This plate ties a servo motor to the end of a linear actuator and backs its belt case; x is from the screw's axis, z from the machine's surface, which it must not touch. It bolts to a bearing block (M5 at x ±28, z 33 and 55; 4 mm dowels at x ±28, z 44), clears a 23.1 mm spinning nut at z 52 and passes a 58 mm steel strip on a 3 mm shelf, z 69.7 to 72.9, and leads at x -39, z 15.5, 53.5 and 59. The 1.2 kg motor (pilot 50, screws on a 70 circle) sits behind at x 86, z 35.9, moves 5 mm inward and 2 outward, and is clamped by a tapped plate 60 x 60 x 6 that an M3 screw draws outward against 130 N; the case (M3 at x -38 and 124, z 8 and 74), a bracket (x 8.5, z 12 and 24) and a standoff (x -31.5, z 23) screw on; 2,000 a year.

One plate sets the distance between motor and screw, so all its holes and slots are milled from one side, in 6061-T6 bar. It measures 170.4 x 78 x 10 mm and starts at z 2, clear of the machine.

The motor's pilot runs in a slot 50.2 mm wide, so it can move only along x. Its screws pass four slots of the same 7 mm travel. The tapped plate slides in a pocket 5 mm deep and 60.6 mm high, which keeps it from turning while the screws are tightened from behind. The pocket leaves 5 mm of floor to clamp on. A notch beside it gives the draw screw's head a face to pull against.

A 25 mm hole clears the nut by almost 1 mm, and a window 61 x 5.5 mm passes strip and shelf. The lead notches are open at the plate's end, so leads can be laid in from the side with their plugs on. One dowel hole is a slot.

The part in CadQuery (millimetres):

```python
"""Motor plate."""

import math
import cadquery as cq

BODY_W = 85
BODY_H = 73
AXIS_Z = 52  # height of the ball screw
PITCH = {2: 0.4, 3: 0.5, 4: 0.7, 5: 0.8, 6: 1}
CLEAR = {3: 3.4, 4: 4.5, 5: 5.5}
CBORE_D, CBORE_DEEP = 9.5, 5.5  # for ISO 4762 M5
M3_CASE = 6.5
M3_DEEP = 7
DOWEL_D = 4
DOWEL_SLOT_L = 5
TSLOT_Z = 13
GROOVE_Z = (53.5, 59)
BLOCK_FACE_SCREWS = [(x, z) for x in (-28, 28) for z in (33, 55)]
BLOCK_FACE_DOWELS = [(28, 44), (-28, 44)]
TRIP_Z = sum(GROOVE_Z) / 2
HOME_LEAD_Z = TSLOT_Z + 2.5
MOTOR_X = 86
BELT_PITCH = 5
BELT_TEETH = 55
PULLEY_TEETH = 20
CENTRES = (BELT_TEETH - PULLEY_TEETH) * BELT_PITCH / 2
MOTOR_Z = AXIS_Z - math.sqrt(CENTRES**2 - MOTOR_X**2)
CASE_PLAY = 0.3
PLATE_W, PLATE_T, PLATE_R = MOTOR_X + BODY_W - 2 * CASE_PLAY, 10, 2
PLATE_Z = (2, 80)
PLATE_H, PLATE_MID = PLATE_Z[1] - PLATE_Z[0], (MOTOR_X / 2, sum(PLATE_Z) / 2)
LOCKNUT_HOLE_D, MOTOR_SLOT_W = 25, 50.2
WINDOW_W, WINDOW_H, WINDOW_Z = 61, 5.5, BODY_H - 2.25  # strip and shelf pass through
LEAD_NOTCHES, NOTCH_DEEP, NOTCH_R = [(HOME_LEAD_Z, 5.5), (TRIP_Z, 11)], 5, 2.6  # middle and height; the leads are laid in from the side
SLACKEN, TENSION = 5, 2  # travel toward the ball screw and away from it
SLIDE, SLIDE_X = SLACKEN + TENSION, (TENSION - SLACKEN) / 2
NUT_PLATE_W = 60
NUT_PLATE_SUNK = 5
NUT_POCKET_W = NUT_PLATE_W + 0.6
NUT_POCKET_R = 5.5
DRAW_X, DRAW_ROOM, DRAW_ROOM_R = MOTOR_X + 37, 9, 1.6  # the face that the screw's head bears on, and the room for the head
CASE_SCREWS = [(PLATE_MID[0] + x, PLATE_MID[1] + z) for x in (-81, 81) for z in (-33, 33)]
SOCKET_X, SOCKET_Z = -15.5, 18
BRACKET_HOLES = [(-6, 24), (6, 24)]
BRACKET_SCREWS = [(SOCKET_X + y, SOCKET_Z + x) for x, y in BRACKET_HOLES]
BOARD_SCREW = (-16, -5)
STANDOFF_AT = (SOCKET_X + BOARD_SCREW[0], SOCKET_Z - BOARD_SCREW[1])
MOTOR_PCD = 70
MOTOR_BOLTS = [(MOTOR_PCD / 2 * math.cos(math.radians(a)), MOTOR_PCD / 2 * math.sin(math.radians(a))) for a in (45, 135, 225, 315)]


def rounded(at, width, height, radius, deep):
    """A block with rounded corners, from the front face into the plate."""
    return (
        cq.Workplane("XZ", origin=(at[0], PLATE_T, at[1]))
        .rect(width, height)
        .extrude(deep)
        .edges("|Y")
        .fillet(radius)
    )


def tapped(body, places, size, deep):
    """Blind tapped holes, drilled three pitches deeper than the thread."""
    return (
        body.copyWorkplane(front)
        .pushPoints(places)
        .circle(size / 2)
        .cutBlind(deep)
        .pushPoints(places)
        .circle((size - PITCH[size]) / 2)
        .cutBlind(deep + 3 * PITCH[size])
    )


front = cq.Workplane("XZ", origin=(0, PLATE_T, 0))
slots = (MOTOR_X + SLIDE_X, MOTOR_Z)

plate = rounded(PLATE_MID, PLATE_W, PLATE_H, PLATE_R, PLATE_T)
for z, high in LEAD_NOTCHES:
    plate = plate.cut(rounded((PLATE_MID[0] - PLATE_W / 2, z), 2 * NOTCH_DEEP, high, NOTCH_R, PLATE_T))
plate = (
    plate.copyWorkplane(front)
    .pushPoints([(0, AXIS_Z)])
    .circle(LOCKNUT_HOLE_D / 2)
    .cutBlind(PLATE_T)
    .pushPoints([(0, WINDOW_Z)])
    .slot2D(WINDOW_W, WINDOW_H)
    .cutBlind(PLATE_T)
    .pushPoints(BLOCK_FACE_DOWELS[:1])
    .circle(DOWEL_D / 2)
    .cutBlind(PLATE_T)
    .pushPoints(BLOCK_FACE_DOWELS[1:])
    .slot2D(DOWEL_SLOT_L, DOWEL_D)
    .cutBlind(PLATE_T)
    .pushPoints([slots])
    .slot2D(SLIDE + MOTOR_SLOT_W, MOTOR_SLOT_W)
    .cutBlind(PLATE_T)
    .pushPoints([(slots[0] + x, slots[1] + z) for x, z in MOTOR_BOLTS])
    .slot2D(SLIDE + CLEAR[5], CLEAR[5])
    .cutBlind(PLATE_T)
)

# pocket of the nut plate, and the draw screw's notch
plate = (
    plate.cut(rounded(slots, NUT_POCKET_W + SLIDE, NUT_POCKET_W, NUT_POCKET_R, NUT_PLATE_SUNK))
    .cut(rounded((DRAW_X + DRAW_ROOM / 2, MOTOR_Z), DRAW_ROOM, DRAW_ROOM, DRAW_ROOM_R, NUT_PLATE_SUNK))
    .copyWorkplane(front)
    .pushPoints([(DRAW_X, MOTOR_Z)])
    .rect(2 * DRAW_ROOM, CLEAR[3])
    .cutBlind(NUT_PLATE_SUNK)
)

plate = (
    plate.copyWorkplane(front)
    .pushPoints(BLOCK_FACE_SCREWS)
    .circle(CLEAR[5] / 2)
    .cutBlind(PLATE_T)
    .pushPoints(BLOCK_FACE_SCREWS)
    .circle(CBORE_D / 2)
    .cutBlind(CBORE_DEEP)
)
plate = tapped(plate, CASE_SCREWS + BRACKET_SCREWS, 3, M3_CASE)
plate = tapped(plate, [STANDOFF_AT], 3, M3_DEEP)

result = plate
```
